Rain enters the long upright joint between two rows of covers on an outdoor meter cabinet, and this part has to catch it and let it out below; 3,000 a year. Measured from the joint's middle (positive toward the meters), the covers' outer face (depth) and the cabinet's lower edge (height), the covers' flanges lie within 2.3 mm of the middle and reach 14 mm deep, and a partition to fix to stands 17.5 mm deep, from -14 to +6.5 mm, at heights of 192 to 912 mm. Three meter covers bring water in troughs that end at +3 mm, about 7 mm deep, at heights of 420, 649 and 878 mm, and swing 20° on removal. The cap's lip is at 971.5 mm; the cabinet's floor has its underside at 4 mm and is cut away from -16 to +8.5 mm, 19.5 mm deep, which leaves its front edge in need of support. Behind the cut-out the floor has a 5 mm rivet hole, at -3.75 mm and 27.5 mm deep.

The joint may leak as long as the water is caught, so I put an open channel behind it. Its floor lies 16 mm deep, 2 mm behind the ends of the covers' flanges, and its sides come forward to the covers. Inside it is 17.5 mm wide. It runs from just under the cap's lip down to the cut-out in the cabinet's floor, where its open end drains.

The meter covers' troughs have to empty into it. Three notches in the side toward the meters, 16.5 mm high, let them reach in and leave room for the covers to swing.

At the foot a toe is bent back under the cabinet's floor and riveted; its 6 mm hole gives a 4.8 mm rivet some play for welding errors. Two shelves reach 8 mm under the floor on either side of the cut-out and carry its front edge.

It is 1.5 mm galvanised steel, laser-cut and bent, then welded to the partition and powder coated with it.

The part in build123d (millimetres):

```python
"""Left gutter."""

from itertools import pairwise
from build123d import *

SHEET = 1.5  # 16 gauge; inside bend radii are one thickness
BEND = 2 * SHEET  # outside radius
FLOOR_Z = 4
METER_PITCH, METER_LOW, METER_SILL = 228.6, 314, 121  # sill: from a meter's centre down to its cover's edge
METER_Z = [METER_LOW + k * METER_PITCH for k in range(3)]
GUTTER_IN, GUTTER_OUT, GUTTER_Y, GUTTER_TOP, GUTTER_TOE, GUTTER_SHELF = 6.5, 14, 17.5, 969, 20, 10
SOLE_Y = 172
TOE_RIVET, SOLE_RIVET = [((GUTTER_OUT - GUTTER_IN) / 2, y) for y in (GUTTER_Y + GUTTER_TOE / 2, SOLE_Y)]
TROUGH_GAP = 1.2
METER_HEAD = METER_PITCH - METER_SILL - TROUGH_GAP
TROUGH_NOTCH_Y, TROUGH_NOTCH_Z = 10.5, (-5, 11.5)  # where a trough crosses a gutter's inner wall; heights from the cover's head
RIVET_FLOAT = 6
CUT = Mode.SUBTRACT


def bent(*points, t=SHEET, r=None):
    """Section of bent sheet: one face follows the points, the metal lies to their left."""
    r = r or t
    near = [Vector(p) for p in points]
    ways = [(b - a).normalized() for a, b in pairwise(near)]
    lefts = [Vector(-w.Y, w.X) for w in ways]
    far = [p + (a + b) * (t / (1 + a.dot(b))) for p, a, b in zip(near, [lefts[0], *lefts], [*lefts, lefts[-1]])]
    with BuildSketch() as section:
        Polygon(*near, *reversed(far), align=None)
        for k, (a, b) in enumerate(pairwise(ways), 1):
            outer, inner = (near[k], far[k]) if a.cross(b).Z > 0 else (far[k], near[k])
            fillet(section.vertices().sort_by_distance(outer)[0], r + t)
            fillet(section.vertices().sort_by_distance(inner)[0], r)
    return section.sketch


def field(x0, x1, y0, y1, r=0):
    """A rectangle by its edges."""
    with BuildSketch() as shape:
        with Locations(((x0 + x1) / 2, (y0 + y1) / 2)):
            Rectangle(abs(x1 - x0), abs(y1 - y0))
        if r:
            fillet(shape.vertices(), r)
    return shape.sketch


def discs(spots, d):
    with BuildSketch() as shape:
        with Locations(*spots):
            Circle(d / 2)
    return shape.sketch


def along_x(sketch, x0, x1, mode=Mode.ADD):
    """Extrudes a sketch drawn in (y, z)."""
    extrude(Plane.YZ.offset(x0) * sketch, amount=x1 - x0, dir=(1, 0, 0), mode=mode)


def along_y(sketch, y0, y1, mode=Mode.ADD):
    """Extrudes a sketch drawn in (x, z)."""
    extrude(Plane.XZ.offset(-y0) * sketch, amount=y1 - y0, dir=(0, 1, 0), mode=mode)


def along_z(sketch, z0, z1, mode=Mode.ADD, draft=0):
    """Extrudes a sketch drawn in (x, y); with draft it narrows from z0 to z1."""
    faces = [face if z1 > z0 else -face for face in (Plane.XY.offset(z0) * sketch).faces()]
    extrude(faces, amount=abs(z1 - z0), taper=draft, mode=mode)


def make_right_gutter():
    """Its toe is riveted under the bottom, and its two shelves carry the front edge, on which the covers stand"""
    foot, sole = FLOOR_Z + BEND, FLOOR_Z - SHEET
    with BuildPart() as gutter:
        along_z(bent((GUTTER_OUT, SHEET), (GUTTER_OUT, GUTTER_Y), (-GUTTER_IN, GUTTER_Y), (-GUTTER_IN, SHEET)), foot, GUTTER_TOP)
        along_x(bent((GUTTER_Y - SHEET, foot), (GUTTER_Y - SHEET, sole), (GUTTER_Y + GUTTER_TOE, sole)), BEND - GUTTER_IN, GUTTER_OUT - BEND)
        along_y(bent((GUTTER_OUT - SHEET, foot), (GUTTER_OUT - SHEET, sole), (GUTTER_OUT + GUTTER_SHELF, sole)), SHEET, GUTTER_Y - BEND)
        along_y(bent((-GUTTER_IN - GUTTER_SHELF, sole), (SHEET - GUTTER_IN, sole), (SHEET - GUTTER_IN, foot)), SHEET, GUTTER_Y - BEND)
        along_z(discs([TOE_RIVET], RIVET_FLOAT), sole, FLOOR_Z, CUT)
        for z in METER_Z:
            along_x(field(0, TROUGH_NOTCH_Y, *[z + METER_HEAD + end for end in TROUGH_NOTCH_Z]), -GUTTER_IN, SHEET - GUTTER_IN, CUT)
    return gutter.part


with BuildPart() as gutter:
    mirror(make_right_gutter(), about=Plane.YZ)

result = gutter.part
```
